The rear axle of our sweeper rocks on a pin between two upright steel cheeks, each 8 mm thick and 61.6 mm apart inside. Your part joins the cheeks below the axle beam, once on each side of the pin, and it is also the stop that ends the rocking.

From the pin's axis: the part's centre is 140 mm out to the side and its top face 38.7 mm down. The beam is 60 mm deep and 40 mm wide, with the pin through its middle. It must meet the stop at 3°.

At worst one wheel, 402 mm from the pin, carries the whole rear load of 1,960 N while the beam leans on the stop. Stones and water get in. 120 pieces a year.

The gap between the cheeks sets the length, 61.6 mm. The angle sets the width: at 3° the beam's underside is 30 + x · tan 3° below the pin, which reaches 38.7 mm at x = 165 mm. So the outer edge must lie 25 mm from the part's centre, and the piece is 50 mm wide. Being symmetrical, it can't be welded in the wrong way round.

The stop's force is 1,960 N × 402 / 165 = 4.8 kN. Spread over the beam's 40 mm it bends the plate with about 50 Nm. As the beam lands on the outer edge, I count only half the width: 25 mm of 10 mm plate gives 417 mm³ and 119 MPa. S355 bears that.

It is a plain rectangle, cut by laser. The 10 mm also gives a solid edge for the welds to both cheeks.

The model, in CadQuery:

```python
"""Cradle bridge. Joins the cheeks under the beam, and is its stop.

The origin is the middle of its underside, 140 mm out from the pin's axis and 48.7 mm below it; x points out to the side, y along the pin, z up.
"""

import cadquery as cq

BRIDGE_T = 10
LUG_T = 5
TUBE = 40
SLEEVE_H = 58

CRADLE_IN = SLEEVE_H / 2 + 1.8

result = cq.Workplane("XY").box(TUBE + 2 * LUG_T, 2 * CRADLE_IN, BRIDGE_T, centered=(True, True, False))
```
